When a router's spindle slide nears the bottom of its plunge, a switch on the slide must open before the slide meets its stop. This part, fixed to the carriage, presses the switch's lever.

Datum: x from the carriage wall's inner face towards the slide; y forward from the front end of the wall's flat top; z up from that top.

- The wall is 11 mm thick, of printed plastic. Forward of y = 0 its top slopes down at 45 degrees.
- Its top has two threaded M3 inserts, at x = -4.3, y = -23.5 and -5.5.
- The ledge that stops the slide stands on the wall's inner face, level with its top, and reaches forward to y = -20.
- The slide's end stops at x = 9.5 and must not touch this part. Nor must the switch's hinge, which then reaches x = 8.3 between y = 2 and 4.
- With the slide there, the free lever's tip would be at x = 4.5, y = 18, between z = 4 and 8.
- The lever must then be pressed 3 mm.
- Load: a light switch spring, some thousands of times a year, and knocks from cleaning.
- 100 a year.

The lever passes 18 mm beyond the place where the wall can hold anything, so the part is a foot with an arm. The striking face lies at x = 4.5 + 3 = 7.5 mm, which leaves 2 mm to the slide and 0.8 mm to the switch's hinge. It reaches y = 22.5 and is 9.4 mm high, so it covers the lever with room for assembly error.

The foot is only 2.6 mm thick, enough for two countersunk M3 screws into the wall. Where it meets the arm it would be a weak neck. A rib therefore runs beneath, 5.5 mm deep, on the inner side of the wall with 0.3 mm of play. It stiffens the neck, and it keeps the arm from swinging if a screw loosens.

PETG is tough enough for knocks. The face, arm and rib all start from one plane, so the part prints solid on its striking face, and its neck bends along the layers.

CAD program (CadQuery, mm):

```python
"""Depth striker. Works the slide's switch at the tool end.

The axes run as in the brief, but the brief's datum lies at x = -44, y = 41.5, z = 0 here.
"""

import cadquery as cq

M3_CLEAR = 3.4
M3_SINK = 6.8
TOOL_END_X = -55
WALL = 11
STRIKER_H, STRIKER_FOOT, STRIKER_Y = 9.4, 2.6, (13, 41.5)
DEPTH_STRIKER_X, DEPTH_STRIKER_BACK, DEPTH_STRIKER_REACH = -53, -45, 64
DEPTH_STRIKER_FACE, STRIKER_RIB_H, STRIKER_RIB_Y = -36.5, 5.5, 24
DEPTH_STRIKER_SCREWS = [(-48.3, 18), (-48.3, 36)]


back, front = STRIKER_Y
above_foot = (
    cq.Workplane("XY")
    .box(DEPTH_STRIKER_FACE - DEPTH_STRIKER_X, front - back, STRIKER_H - STRIKER_FOOT, centered=False)
    .translate((DEPTH_STRIKER_X, back, STRIKER_FOOT))
)
beside_neck = (
    cq.Workplane("XZ")
    .polyline([(DEPTH_STRIKER_X, STRIKER_FOOT), (DEPTH_STRIKER_BACK - 2, STRIKER_FOOT),
               (DEPTH_STRIKER_BACK, STRIKER_FOOT + 2), (DEPTH_STRIKER_BACK, STRIKER_H),
               (DEPTH_STRIKER_X, STRIKER_H)])
    .close()
    .extrude(-DEPTH_STRIKER_REACH)
)
# rib under the neck, inside the carriage's wall
rib = (
    cq.Workplane("YZ", origin=(DEPTH_STRIKER_FACE, 0, 0))
    .polyline([(STRIKER_RIB_Y, 0), (front + STRIKER_RIB_H, 0), (front, -STRIKER_RIB_H),
               (STRIKER_RIB_Y, -STRIKER_RIB_H)])
    .close()
    .extrude(TOOL_END_X + WALL + 0.3 - DEPTH_STRIKER_FACE)
)

striker = (
    cq.Workplane("XY")
    .polyline([(DEPTH_STRIKER_X, back), (DEPTH_STRIKER_FACE, back), (DEPTH_STRIKER_FACE, DEPTH_STRIKER_REACH),
               (DEPTH_STRIKER_BACK + 1, DEPTH_STRIKER_REACH), (DEPTH_STRIKER_X, front)])
    .close()
    .extrude(STRIKER_H)
    .cut(above_foot)
    .cut(beside_neck)
    .union(rib)
    .copyWorkplane(cq.Workplane("XY", origin=(0, 0, STRIKER_FOOT)))
    .pushPoints(DEPTH_STRIKER_SCREWS)
    .cskHole(M3_CLEAR, M3_SINK, 90)
)

result = striker
```
